- The bottom of a driverless vehicle, on which its frame is welded and its equipment stands. 200 a year.
- Datum: the vehicle's centre in plan; x lengthwise. The underside lies 27 above the ground.
- Skin: 948 x 636 outside with faceted ends, 2 mm sheet.
- Removable panels, 6 thick: at the ends, inside x = ±474 over y = ±148. At the sides, frames stand with their inner faces at y = ±308, over x = ±335.
- Long walls stand at y = 148 to 158 on each side.
- Drive wheels 180 x 50 at x = 0, y = ±250; they are taken out downward.
- Each drive wheel shares a rocker with the castor at x = 355 on its side. The rockers lie at y = ±169 to ±203 and swing 4° each way about pins at x = 160, 64 above the ground. Round the wheel's axis, 90 above the ground, rocker and gearbox flange are 110 across, out to y = ±211.
- Swivel castors at (±355, ±238) sweep a 65 radius.
- A camera in the middle, 99 above the ground, must see 80 x 120 of it.
- Load: a 22 kg battery, centred at x = 250 and held by two M6, and about 3 kg of units on M4 screws.
- Wet floors now and then.

It is a flat outline with many openings, so it is laser-cut from S235, which welds readily to the frame. Bare, it would rust on wet floors, so it is painted with the frame after welding.

At 6 mm thick it can be tapped directly: twenty M4 and two M6 holes go right through, with no nuts to reach from below. The long walls stand on it close beside the battery and stiffen it.

The outline follows the skin's inner face. It steps back to x = ±468 at the ends and y = ±308 at the sides, so that panels and side frames fit outside it. The side notches are 671 mm long, to x = ±335.5, and the frames 670 mm. In a notch of just their own length, a frame cut a few tenths too long wouldn't go in.

The wheel bays are 240 mm long and reach in to y = ±160, because the rockers' wheel ends can dip to 24 mm above the ground, lower than the plate. A 180 mm wheel drops out with 30 mm to spare at each end. The castor openings are 136 mm across, about 3 mm clear of the sweep. At x = 355 the rockers' full swing shifts the castors by up to 2.3 mm at the plate's height, which leaves about 1 mm. The camera's view is 58 x 87 mm at the underside, so its opening is 60 x 92.

The lower edge has a 0.3 mm chamfer, because hands can meet it.

CAD program (FreeCAD, mm):

```python
"""Floor plate."""

import math

import FreeCAD as App
import Part
from FreeCAD import Vector

BREAK = 0.3  # on the cut edges of large sheets that a hand meets


def corners_of(x, y):
    return [(-x, -y), (x, -y), (x, y), (-x, y)]


def drill(shape, places, diameter, depth):
    return shape.cut([Part.makeCylinder(diameter / 2, depth, Vector(x, y, 0)) for x, y in places])


def lead_in(shape, places, diameter, size):
    """Chamfer at the mouth of a bore."""
    return shape.cut([
        Part.makeCone(diameter / 2 + size, diameter / 2 - size, 2 * size, Vector(x, y, 0))
        for x, y in places
    ])


def round_corners(shape, radius, height):
    upright = [e for e in shape.Edges if abs(e.CenterOfMass.z - height / 2) < 1e-3]
    return shape.makeFillet(radius, upright)


def centred_box(length, width, height, x=0, y=0):
    return Part.makeBox(length, width, height, Vector(x - length / 2, y - width / 2, 0))


LENGTH = 948
WIDTH = 636
SIDE_CORNER, END_CORNER, CORNER_R = 405, 195, 55  # where the facets meet the sides (x) and the ends (y)
SKIRT_T = 2
HATCH_T = 6
FLOOR_T = 6
WALL_T = 10
WALL_Y = 148
FRAME_T = 4
BATTERY = (380, 224, 146)
BATTERY_X = 250
BATTERY_LUG = (16, 4)
CASTOR_AT = (355, 238)
CASTOR_ROOM = 136


def footprint(height, inset=0.0):
    """The body in plan: an oblong with faceted ends and round corners."""
    x, y = LENGTH / 2, WIDTH / 2
    turn = math.atan2(y - END_CORNER, x - SIDE_CORNER)  # from a side to its facet
    side = SIDE_CORNER - inset * math.tan(turn / 2)
    end = END_CORNER - inset * math.tan((math.pi / 2 - turn) / 2)
    x, y = x - inset, y - inset
    half = [(-side, -y), (side, -y), (x, -end), (x, end)]
    points = [Vector(a, b, 0) for a, b in half + [(-a, -b) for a, b in half]]
    plan = Part.Face(Part.makePolygon(points + points[:1]))
    return round_corners(plan.extrude(Vector(0, 0, height)), CORNER_R - inset, height)


class Unit:
    """A cased unit with a mounting lug at each end and a row of keyed sockets on top."""

    def __init__(self, size, at):
        self.size = size
        self.at = at

    @property
    def lugs(self):
        x, y = self.size[0] / 2 + 8, self.size[1] / 2 - 20
        return corners_of(x, y) if self.size[1] > 140 else [(-x, 0), (x, 0)]


CHASSIS_UNITS = {
    "Left wheel driver": Unit((130, 80, 40), (-190, 90)),
    "Right wheel driver": Unit((130, 80, 40), (-190, -90)),
    "Chassis controller": Unit((110, 170, 50), (-345, 0)),
    "Charge relay": Unit((60, 45, 50), (-190, 12)),
}
ANTENNAS = [(200, -285), (-200, 285)]
ANTENNA_LUGS = [(-16, 0), (16, 0)]
ANTENNA_SCREWS = [(x + dx, y + dy) for x, y in ANTENNAS for dx, dy in ANTENNA_LUGS]
CONTACTS_X = -451
FLOOR_CAMERA_LUGS, CONTACT_SCREWS = corners_of(36, 10), [(CONTACTS_X + 10, -40), (CONTACTS_X + 10, 40)]
FLOOR_WINDOW = (60, 92)
BATTERY_SCREWS = [(BATTERY_X + (BATTERY[0] + BATTERY_LUG[0]) / 2, side * (BATTERY[1] / 2 - 20)) for side in (-1, 1)]


def lug_points(units):
    return [(unit.at[0] + x, unit.at[1] + y) for unit in units.values() for x, y in unit.lugs]


FLOOR_SCREWS = lug_points(CHASSIS_UNITS) + CONTACT_SCREWS + ANTENNA_SCREWS
FRAME_X = 335
FRAME_PLAY = 0.5  # at each end of a side frame, in its notch
FRAME_Y = WIDTH / 2 - HATCH_T - FRAME_T
WHEEL_BAY = 120

openings = []
for y in (WIDTH / 2, -WIDTH / 2):
    openings.append(centred_box(2 * (FRAME_X + FRAME_PLAY), WIDTH - 2 * FRAME_Y, FLOOR_T, y=y))
    bay = centred_box(2 * WHEEL_BAY, WIDTH - 2 * (WALL_Y + WALL_T + 2), FLOOR_T, y=y)
    openings.append(round_corners(bay, 12, FLOOR_T))
for x in (LENGTH / 2, -LENGTH / 2):
    openings.append(centred_box(2 * HATCH_T, 2 * WALL_Y, FLOOR_T, x=x))
for x, y in corners_of(*CASTOR_AT):
    openings.append(Part.makeCylinder(CASTOR_ROOM / 2, FLOOR_T, Vector(x, y, 0)))
openings.append(round_corners(centred_box(*FLOOR_WINDOW, FLOOR_T), 6, FLOOR_T))

floor = footprint(FLOOR_T, SKIRT_T).cut(openings).removeSplitter()
floor = floor.makeChamfer(BREAK, [e for e in floor.Edges if abs(e.CenterOfMass.z) < 1e-3])
for points, thread in ((FLOOR_SCREWS + FLOOR_CAMERA_LUGS, 4), (BATTERY_SCREWS, 6)):
    floor = drill(floor, points, thread, FLOOR_T)
    floor = lead_in(floor, points, thread, BREAK)

result = floor
Part.show(result)
```
